Cartons of up to 50 kg hang between two flat painted aluminium jaws, and this facing gives one jaw its grip without marking the cardboard. The jaw is 490 mm wide; measured down from its top, the flat begins at 24.5 mm, a separate lower facing takes over at 213 mm, and three upright slots with round ends, 56 mm wide, run from 38 to 202 mm at the middle and 136 mm to each side. The jaw presses with 1,680 N and must hold about 670 N along its face in a fast swing and 900 N in an emergency stop; the facing is renewed on site, and 60 go into new grippers each year.

Holding 670 N under 1,680 N needs a friction of 0.4, and holding 900 N needs 0.54. Natural rubber on cardboard gives about 0.8, so half is in reserve in the swing and a third in the emergency stop. White rubber leaves no black marks.

The sheet is 2 mm thick. It is glued flat with contact adhesive, so no screw head can touch a carton, and a worn facing is peeled off and replaced. Even if it carried the whole force, the pressure would be only 1,680 N / 65,000 mm² = 0.026 MPa, so thin rubber is not squeezed out.

The outline is 488 x 186 mm. It starts 26 mm down, just below the bend, and stays 1 mm inside the jaw's sides and the seam, so no edge stands out to be peeled back. The corners are rounded by 4 mm for the same reason.

The slots repeat the jaw's. Laser cutting follows them without a die.

The model, in FreeCAD:

```python
"""Moving facing."""

import FreeCAD as App
import Part
from FreeCAD import Vector

JAW_WIDTH = 490
JAW_SLOT = 56
JAW_SLOT_X = (-136, 0, 136)
FACING, FACING_TOP, FACING_EDGE = 2, 26, 1  # white rubber on the gripping faces
FACING_SEAM = 213
MOVING_JAW_SLOTS = ((38, 202), (224, 290))


def jaw_openings(slots):
    """Slots, as seen on the jaw's face."""
    r = JAW_SLOT / 2
    openings = []
    for top, bottom in slots:
        high, low = -top - r, -bottom + r
        for x in JAW_SLOT_X:
            outline = Part.Wire([
                Part.LineSegment(Vector(x + r, low, 0), Vector(x + r, high, 0)).toShape(),
                Part.Arc(Vector(x + r, high, 0), Vector(x, -top, 0), Vector(x - r, high, 0)).toShape(),
                Part.LineSegment(Vector(x - r, high, 0), Vector(x - r, low, 0)).toShape(),
                Part.Arc(Vector(x - r, low, 0), Vector(x, -bottom, 0), Vector(x + r, low, 0)).toShape(),
            ])
            openings.append(Part.Face(outline).extrude(Vector(0, 0, FACING)))
    return openings


def make_moving_facing():
    width = JAW_WIDTH - 2 * FACING_EDGE
    height = FACING_SEAM - FACING_TOP - FACING_EDGE
    flat = Part.makeBox(width, height, FACING, Vector(-width / 2, -FACING_TOP - height, 0))
    corners = [e for e in flat.Edges if e.BoundBox.ZLength > FACING / 2]
    flat = flat.makeFillet(4, corners)
    return flat.cut(jaw_openings(MOVING_JAW_SLOTS[:1]))


result = make_moving_facing()
Part.show(result)
```
